Vertical ram that carries a chuck and its needle load in a measuring station.

- Datum: ram axis; height 0 is the lower guide's underside. Heights are for the lowered ram; it rises 10 mm.
- Lower guide: 10 mm bore, height 0 to 8. Upper guide: 16 mm bore, 65.5 to 73.5. Both must stay filled through the stroke, with 0.01 mm of play.
- Top: an insulating sleeve, 10.95 mm across and 10 mm long, is bonded in. Its flange rests on the ram at height 74.
- Lifting fork: 10 mm bore, pushes up at height 44.8; an M4 set screw from the rear at 38.8 holds it.
- Loads: 25 N down, up to 22.5 mm off axis; about 30 N sideways at the lower guide.
- Bench top at −16.
- 100 a year, greased.

Two bores of different size suggest a stepped ram, and the step does a second job: the fork pushes against it, so the needle load never rests on the set screw.

- C45 is turned, hardened and ground to 15.99 and 9.99 mm, which gives 0.01 mm of play in each guide.
- It is 84.5 mm long. The tail reaches 10.5 mm below the lower guide, so at full lift the guide is still filled down to the 0.5 mm end chamfer.
- A relief 2 mm wide and 8.9 mm across lets the wheel run out at the step. It is also the thinnest section: at full lift, 30 N × 50 mm on 69 mm³ is 22 MPa.
- The set screw bears on a flat 0.8 mm deep, so its burr can't jam the fork.
- The socket in the top is reamed to 11 mm, leaving 0.05 mm for adhesive.

The model, in FreeCAD:

```python
"""Ram. Height 0 here is its lower end, 10.5 mm below the lower guide's underside when lowered; the rear is +Y."""

import math
import FreeCAD as App
import Part
from FreeCAD import Vector

CHAMFER = 0.5
RELIEF = 2
ROOT_R = 0.5
BOX_Z = 18
SPOT_Z = BOX_Z + 2
CHUCK_Z = 98.5
NECK_T = 7
INSULATOR_T = 1.5
SLEEVE_D = 11
SLEEVE_L = 10
SOCKET_DRILL, SOCKET_REAM = (SLEEVE_D - 0.2, SLEEVE_L + 2), (SLEEVE_D, SLEEVE_L + 1)  # diameter and depth
NECK_Z = CHUCK_Z - NECK_T
SLOPE = 2 / 5
TRAVEL = 25
WEDGE_X = -38
BED_Z = 35
WEDGE_L = 51
TOE_L = 17
TOE_H = 11
RAMP_FOOT = WEDGE_L - TOE_L
BORE_D = 16
TAIL_BORE = 10
RAM_PLAY = 0.01
TAIL_FLANGE_T = 4
BALL_X, BALL_D, BALL_SUNK = -6, 10, 1.4  # in the fork, over the wedge
FORK_T = 8
FORK_HUB = 2
FLAT_Y, FLAT_L, UNDERCUT_D = 4.2, 6, 8.9  # the ram's flat for the set screw, and its grinding relief
BALL_Z = BED_Z + TOE_H + (WEDGE_X + RAMP_FOOT - BALL_X) * SLOPE + BALL_D / 2 * math.hypot(1, SLOPE)
FORK_Z = BALL_Z - BALL_SUNK
RAM_D, RAM_TAIL_D = BORE_D - RAM_PLAY, TAIL_BORE - RAM_PLAY
RAM_Z = SPOT_Z - TAIL_FLANGE_T - TRAVEL * SLOPE - CHAMFER
RAM_L, RAM_TAIL_L, FLAT_Z = NECK_Z - INSULATOR_T - RAM_Z, FORK_Z + FORK_T + FORK_HUB - RAM_Z, FORK_Z + FORK_T / 2 - RAM_Z


def line(*points):
    """The straight edges through points given as (diameter, height)."""
    return Part.makePolygon([Vector(d / 2, 0, z) for d, z in points]).Edges


def root(z0, z1):
    """The round in a corner of the undercut, from height z0 to z1."""
    r = UNDERCUT_D / 2
    near, far = Vector(r, 0, z0), Vector(r + ROOT_R, 0, z1)
    if z0 < RAM_TAIL_L - RELIEF / 2:
        near, far = Vector(r + ROOT_R, 0, z0), Vector(r, 0, z1)
        centre = Vector(r + ROOT_R, 0, z1)
        side = -1
    else:
        centre = Vector(r + ROOT_R, 0, z0)
        side = 1
    middle = centre + Vector(-1, 0, side) * (ROOT_R * math.sqrt(0.5))
    return [Part.Arc(near, middle, far).toShape()]


relief_z = RAM_TAIL_L - RELIEF
root_d = UNDERCUT_D + 2 * ROOT_R
drill_d, drill_l = SOCKET_DRILL
ream_d, ream_l = SOCKET_REAM

profile = (
    line(
        (0, 0),
        (RAM_TAIL_D - 2 * CHAMFER, 0),
        (RAM_TAIL_D, CHAMFER),
        (RAM_TAIL_D, relief_z),
        (root_d, relief_z),
    )
    + root(relief_z, relief_z + ROOT_R)
    + line((UNDERCUT_D, relief_z + ROOT_R), (UNDERCUT_D, RAM_TAIL_L - ROOT_R))
    + root(RAM_TAIL_L - ROOT_R, RAM_TAIL_L)
    + line(
        (root_d, RAM_TAIL_L),
        (RAM_D - 2 * CHAMFER, RAM_TAIL_L),
        (RAM_D, RAM_TAIL_L + CHAMFER),
        (RAM_D, RAM_L - CHAMFER),
        (RAM_D - 2 * CHAMFER, RAM_L),
        (ream_d, RAM_L),
        (ream_d, RAM_L - ream_l),
        (drill_d, RAM_L - ream_l),
        (drill_d, RAM_L - drill_l),
        (0, RAM_L - drill_l - 0.3 * drill_d),
        (0, 0),
    )
)
ram = Part.Face(Part.Wire(profile)).revolve(Vector(0, 0, 0), Vector(0, 0, 1), 360)
ram = ram.cut(Part.makeBox(RAM_D, RAM_D, FLAT_L, Vector(-RAM_D / 2, FLAT_Y, FLAT_Z - FLAT_L / 2)))

result = ram
Part.show(result)
```
